Design the foot of a floor-mounted robot arm, 300 a year. Datum: the arm's vertical axis, with the floor at z = 0.

- Floor: four M16 anchors on a 310 mm square; stay within 550 x 500 mm.
- Swing reducer on top: its output face sits at z = 124, with a 180 mm pilot and nine M12 threads on 142 mm, the first 20 degrees from forward, screwed from below. Its grease inlet is 85 mm forward.
- A cable tube comes up through the middle: 64 mm pilot, 92 mm flange seated at z = 108, four M5 on 79 mm.
- The turret's ring, 350 mm across, turns above; its screw heads reach down to z = 135. A 6 mm pin sets the swing's zero: it goes through the base into the ring's rim, from the rear at z = 178.
- A stop on the turret, 30 mm wide, arrives 157 degrees either side of forward, at radius 200 to 215. Catch it on 25 x 20 mm buffers at z = 178, against 12 kN.
- Rear: a connector panel, 380 x 136 mm.
- Below: a floor plate shuts the base, 340 mm across and 2 mm thick, on six M4 on 322 mm.

The arm tilts it with 4,000 N m and twists it with 2,450 N m. Dust and splashes.

The base is wide, hollow and full of interfaces, and its weight does no harm. I sand-cast it in grey iron over one core, with walls of 8 to 10 mm, and mill it from below, above and behind. The grease way is drilled from the front, and the buffers' threads are made from the two ends of their lug. At the grease nipple's pocket only 3.3 mm of wall is left.

It stands on four machined corner pads, one round each anchor, with the foot between them 8 mm off the floor. Only the floor at the anchors then has to be flat. At worst, tilting along a diagonal, the 4,000 N m puts 4,000 / 0.44 = 9.1 kN on one anchor.

The deck is 16 mm thick under the reducer. A 300 mm opening below it lets the core out and gives access to the nine M12 screws and the tube. The rear box has a 336 x 96 mm window for the cables.

One lug at the back carries both buffers, one on each end, so a single piece of metal limits both directions. A drilled way brings grease from the front face to the reducer. Two reamed 12 mm holes let the base return to the same place on the floor.

The model, in CadQuery:

```python
"""Base."""

import math
import cadquery as cq


def polar(radius, angle):
    return radius * math.cos(math.radians(angle)), radius * math.sin(math.radians(angle))


def circle_of(pcd, count, start=0):
    return [polar(pcd / 2, start + 360 * k / count) for k in range(count)]


def grid_of(across, along):
    return [(a * across / 2, b * along / 2) for a, b in ((1, 1), (-1, 1), (-1, -1), (1, -1))]


def swung(corners, angle):
    return [(*polar(math.hypot(a, b), math.degrees(math.atan2(b, a)) + angle), radius) for a, b, radius in corners]


def oblong(a0, a1, b0, b1, radius=0):
    return [(a0, b0, radius), (a1, b0, radius), (a1, b1, radius), (a0, b1, radius)]


J1_RANGE = (-155, 155)
OVERRUN = 2  # degrees from the end of a range to its buffer
ZERO_PIN = 6  # one pin sets the zero of each axis: it goes through a reamed hole in one link into the next
CENTRE = (0, 0)
STOCK = 3  # on the machined faces of castings
WIDE_PLAY = 0.05  # more play in a pilot that is too large for the boring head and is milled round
PITCHES = {5: 0.8, 6: 1}
J1_OUTPUT, J1_OUTPUT_SPOTS, J1_PORT = 180, circle_of(142, 9, 20), (85, 0)  # the J1 reducer's pilot, screws and grease hole
CORD_CHAMFER = 2.75
BUFFER, BUFFER_STUD, LUG_STOCK = (25, 20), (6, 12), 2  # diameter and length of a hard stop's rubber, and of its stud; stock on its lug
EYE_THREAD = 12  # for the eye bolts that lift the arm, which come out again
NIPPLE_THREAD, NIPPLE_PITCH, NIPPLE_DEPTH, GREASE_WAY = 10, 1, 8, 5
FOOT_HALF, FOOT_CORNER, FOOT_UNDER, FOOT_TOP = 222, 120, 8, 28
BASE_BACK, BOX_TOP, DECK_TOP, DECK_UNDER = -255, 162, 128, 108
BASE_WALL, BASE_FLOOR, BASE_MOUTH = 9, 20, 300
FOOT = [(BASE_BACK - 6, -FOOT_HALF, 10), (FOOT_CORNER, -FOOT_HALF, 14), (FOOT_HALF, -FOOT_CORNER, 14), (FOOT_HALF, FOOT_CORNER, 14), (FOOT_CORNER, FOOT_HALF, 14), (BASE_BACK - 6, FOOT_HALF, 10)]
FOOT_PAD = [(219, 100, 6), (219, 119, 10), (119, 219, 10), (100, 219, 6), (100, 160, 8), (160, 100, 8)]
BASE_SECTIONS = [(FOOT_TOP - 3, 214, 85, (162, 97), 137), (DECK_TOP, 175, 62, (156, 72), 130)]  # height, flat, its half width, its root, the round corner
BOX = [(BASE_BACK - 6, -FOOT_HALF, 10), (-184, -FOOT_HALF, 12), (-181, -128, 34), (-90, -124, 0), (-90, 124, 0), (-181, 128, 34), (-184, FOOT_HALF, 12), (BASE_BACK - 6, FOOT_HALF, 10)]
RING_ROOM = 180  # radius that the box leaves to the turret ring
PANEL_WINDOW = oblong(-168, 168, 36, 132, 12)
J1_FACE = 124  # the J1 reducer's output face
TUBE_PILOT = 64
STOP_ANGLE = J1_RANGE[1] + OVERRUN  # the turret's stop meets the buffers here
STOP_SPAN, STOP_Z = (188, 227), 178  # where a lug's face starts and ends along the ray; the buffer's height
STOP_FACE = 15 + BUFFER[1]  # from the ray to the lug's machined face
BASE_LUG = (swung([(along, STOP_FACE - LUG_STOCK, 3) for along in STOP_SPAN], STOP_ANGLE)
            + swung([(along, LUG_STOCK - STOP_FACE, 3) for along in STOP_SPAN[::-1]], -STOP_ANGLE))
BASE_LUG_TOP, EARTH_ANGLE = 192, 200
PANEL_SPOTS = [(y, z) for z in (24, 144) for y in (-180, -38, 38, 180)] + [(-180, 106), (180, 106)]
FLOOR_PLATE = 340
FLOOR_SEAT = 10
ANCHOR_SPOTS = grid_of(310, 310)
EYE_SPOTS = grid_of(232, 392)
NIPPLE_FACE, NIPPLE_SPOT = 176, (0, 114)


def inset_corners(corners, inset):
    """Corners, given anticlockwise, with every edge moved in by inset."""
    points = [cq.Vector(a, b) for a, b, _ in corners]
    ways = [(q - p).normalized() for p, q in zip(points, points[1:] + points[:1])]
    moved = []
    for k, (_, _, radius) in enumerate(corners):
        turn = ways[k - 1].cross(ways[k]).z
        point = points[k] + (ways[k] - ways[k - 1]) * (inset / turn)
        moved.append((point.x, point.y, radius and max(radius - math.copysign(inset, turn * inset), 1)))
    return moved


def contour(sketch, corners, inset=0):
    """A polygon with rounded corners, drawn on a workplane."""
    corners = inset_corners(corners, inset) if inset else corners
    points = [cq.Vector(a, b) for a, b, _ in corners]
    for k, (point, (_, _, radius)) in enumerate(zip(points, corners)):
        back, on = (points[k - 1] - point).normalized(), (points[(k + 1) % len(points)] - point).normalized()
        half = back.getAngle(on) / 2
        leg = radius / math.tan(half)
        start, end = point + back * leg, point + on * leg
        sketch = sketch.lineTo(start.x, start.y) if k else sketch.moveTo(start.x, start.y)
        if radius:
            middle = point + (back + on).normalized() * (radius / math.sin(half) - radius)
            sketch = sketch.threePointArc((middle.x, middle.y), (end.x, end.y))
    return sketch.close()


def drafted(outline, levels):
    """Lofts an outline through (height, inset) pairs. The outline is a list of corners, or a function that gives them at a height."""
    wires = [contour(cq.Workplane("XY", origin=(0, 0, z)), outline(z) if callable(outline) else outline, inset).val() for z, inset in levels]
    return cq.Workplane(obj=cq.Solid.makeLoft(wires, True))


def turned(profile):
    """Revolves (radius, height) or (radius, height, fillet) points about the Z axis."""
    return contour(cq.Workplane("XZ"), [(*point, 0)[:3] for point in profile]).revolve(360, (0, 0, 0), (0, 1, 0))


def holes(plane, at, spots, d, depth, pitch=0):
    """Tools for holes from a face at `at`, with their depth along the plane's normal. pitch: for a blind tap, whose core goes three pitches deeper."""
    way = math.copysign(1, depth)
    face = cq.Workplane(plane).workplane(offset=at - 0.5 * way)
    tools = face.pushPoints(spots).circle(d / 2).extrude(depth + 0.5 * way)
    if pitch:
        cores = face.pushPoints(spots).circle((d - pitch) / 2).extrude(depth + (0.5 + 3 * pitch) * way)
        tools = tools.union(cores)
    return tools


def base_section(z):
    (z0, flat0, half0, root0, corner0), (z1, flat1, half1, root1, corner1) = BASE_SECTIONS

    def mix(low, high):
        return low + (high - low) * (z - z0) / (z1 - z0)

    flat, half, root, corner = mix(flat0, flat1), mix(half0, half1), tuple(map(mix, root0, root1)), mix(corner0, corner1)
    quarter = [(flat, half, 10), (*root, 8), (corner, corner, 140), (*root[::-1], 8), (half, flat, 10)]
    return [spot for turn in (0, 90, 180, 270) for spot in swung(quarter, turn)]


body = (
    drafted(BOX, [(FOOT_UNDER + 1, 0.5), (BOX_TOP - 6, 5), (BOX_TOP - 2, 6.5), (BOX_TOP, 10)])
    .cut(turned([(0, DECK_TOP - 1), (RING_ROOM, DECK_TOP - 1, 4), (RING_ROOM + 1.5, BOX_TOP + 1), (0, BOX_TOP + 1)]))
    .union(drafted(BASE_LUG, [(BOX_TOP - 1, -0.6), (BASE_LUG_TOP - 1.5, 0), (BASE_LUG_TOP, 1)]))
    .union(drafted(FOOT, [(FOOT_UNDER, 0), (FOOT_TOP - 3, 0.5), (FOOT_TOP, 3)]))
    .union(drafted(base_section, [(FOOT_TOP - 1, -4), (FOOT_TOP + 2, -1.2), (FOOT_TOP + 7, 0), (DECK_TOP - 2, 0), (DECK_TOP, 2)]))
)
pad = drafted(FOOT_PAD, [(-STOCK, 1.5), (FOOT_UNDER + 1, 0)])
for turn in (0, 90, 180, 270):
    body = body.union(pad.rotate((0, 0, 0), (0, 0, 1), turn))

# The hollow under the deck and behind the panel.
room_box = [(BASE_BACK + 7, *corner[1:]) if corner[0] < BASE_BACK else corner for corner in BOX]
room = (
    drafted(room_box, [(BASE_FLOOR, BASE_WALL), (BOX_TOP - 18, BASE_WALL + 4), (BOX_TOP - 14, BASE_WALL + 8)])
    .cut(turned([(0, DECK_UNDER - STOCK - 1), (RING_ROOM + BASE_WALL, DECK_UNDER - STOCK - 1, 12), (RING_ROOM + BASE_WALL + 2, BOX_TOP), (0, BOX_TOP)]))
    .union(drafted(base_section, [(BASE_FLOOR, BASE_WALL + 1), (DECK_UNDER - STOCK - 5, BASE_WALL + 1), (DECK_UNDER - STOCK, BASE_WALL + 5)]))
    .union(turned([(0, -STOCK), (BASE_MOUTH / 2, -STOCK), (BASE_MOUTH / 2, BASE_FLOOR + 2), (TUBE_PILOT / 2 - STOCK, BASE_FLOOR + 2), (TUBE_PILOT / 2 - STOCK, DECK_TOP + 1), (0, DECK_TOP + 1)]))
    .union(contour(cq.Workplane("YZ", origin=(BASE_BACK - 10, 0, 0)), PANEL_WINDOW).extrude(40))
)

base = body.cut(room)

# From below: feet, floor plate, deck and tube
tube_r, pilot_r = TUBE_PILOT / 2, (J1_OUTPUT + WIDE_PLAY) / 2
base = (
    base.cut(cq.Workplane("XY", origin=(0, 0, -STOCK - 1)).rect(2 * FOOT_HALF, 2 * FOOT_HALF).extrude(STOCK + 1))
    .cut(holes("XY", -STOCK, [CENTRE], FLOOR_PLATE + 4, FLOOR_SEAT + STOCK))
    .cut(holes("XY", DECK_UNDER - STOCK, [CENTRE], 170, STOCK))
    .cut(turned([(0, DECK_UNDER - 0.5), (tube_r + CORD_CHAMFER, DECK_UNDER - 0.5), (tube_r + CORD_CHAMFER, DECK_UNDER), (tube_r, DECK_UNDER + CORD_CHAMFER), (tube_r, DECK_TOP + 1), (0, DECK_TOP + 1)]))
    .cut(holes("XY", 0, ANCHOR_SPOTS, 18, FOOT_TOP))
    .cut(holes("XY", DECK_UNDER, [(a, -b) for a, b in J1_OUTPUT_SPOTS], 13.5, J1_FACE - DECK_UNDER + 4))
    .cut(holes("XY", DECK_UNDER, circle_of(79, 4, 45), 5, 9, PITCHES[5]))
    .cut(holes("XY", DECK_UNDER, [polar(60, EARTH_ANGLE)], 5, 9, PITCHES[5]))  # earth, in a bare face
    .cut(holes("XY", FLOOR_SEAT, circle_of(322, 6), 4, BASE_FLOOR - FLOOR_SEAT))
)

# From above: the reducer's pilot, anchors, eye bolts and dowels
base = (
    base.cut(turned([(0, J1_FACE), (pilot_r, J1_FACE), (pilot_r, DECK_TOP - 0.5), (pilot_r + 0.5, DECK_TOP), (pilot_r + 0.5, DECK_TOP + 0.5), (0, DECK_TOP + 0.5)]))
    .cut(holes("XY", FOOT_TOP, ANCHOR_SPOTS, 40, -2))
    .cut(holes("XY", FOOT_TOP, EYE_SPOTS, 32, -2))
    .cut(holes("XY", FOOT_TOP - 2, EYE_SPOTS, EYE_THREAD, 2 - FOOT_TOP))
    .cut(holes("XY", 0, [(196, 116), (196, -116)], 12, FOOT_TOP))  # find the same place on the floor again
    .cut(holes("XY", J1_FACE, [J1_PORT], GREASE_WAY, -9))
)

# The hard stops and the zero pin
stop_floor = STOP_Z - BUFFER[0] / 2 - 1.5
for side in (1, -1):
    face = swung(oblong(STOP_SPAN[0] - 4, STOP_SPAN[1] + 4, side * (STOP_FACE - 8), side * STOP_FACE), side * STOP_ANGLE)
    tap = holes("XZ", -side * STOP_FACE, [(sum(STOP_SPAN) / 2, STOP_Z)], BUFFER_STUD[0], -side * (BUFFER_STUD[1] + 2), PITCHES[6])
    base = (
        base.cut(contour(cq.Workplane("XY", origin=(0, 0, stop_floor)), face).extrude(BASE_LUG_TOP + 1 - stop_floor))
        .cut(tap.rotate((0, 0, 0), (0, 0, 1), side * STOP_ANGLE))
    )
base = base.cut(holes("YZ", BASE_LUG[1][0] - 1, [(0, STOP_Z)], ZERO_PIN, BASE_LUG[0][0] - BASE_LUG[1][0] + 2))

# The panel's face and the grease nipple
base = (
    base.cut(cq.Workplane("YZ", origin=(BASE_BACK - 9, 0, BOX_TOP / 2)).rect(2 * FOOT_HALF + 18, BOX_TOP + 18).extrude(9))
    .cut(holes("YZ", BASE_BACK, PANEL_SPOTS, 5, 10, PITCHES[5]))
    .cut(contour(cq.Workplane("XY", origin=(0, 0, 104)), oblong(NIPPLE_FACE, 196, -15, 15, 6)).extrude(DECK_TOP + 1 - 104))
    .cut(holes("YZ", NIPPLE_FACE, [NIPPLE_SPOT], NIPPLE_THREAD, -NIPPLE_DEPTH, NIPPLE_PITCH))
    .cut(holes("YZ", NIPPLE_FACE, [NIPPLE_SPOT], 8, -94))
)

result = base
```
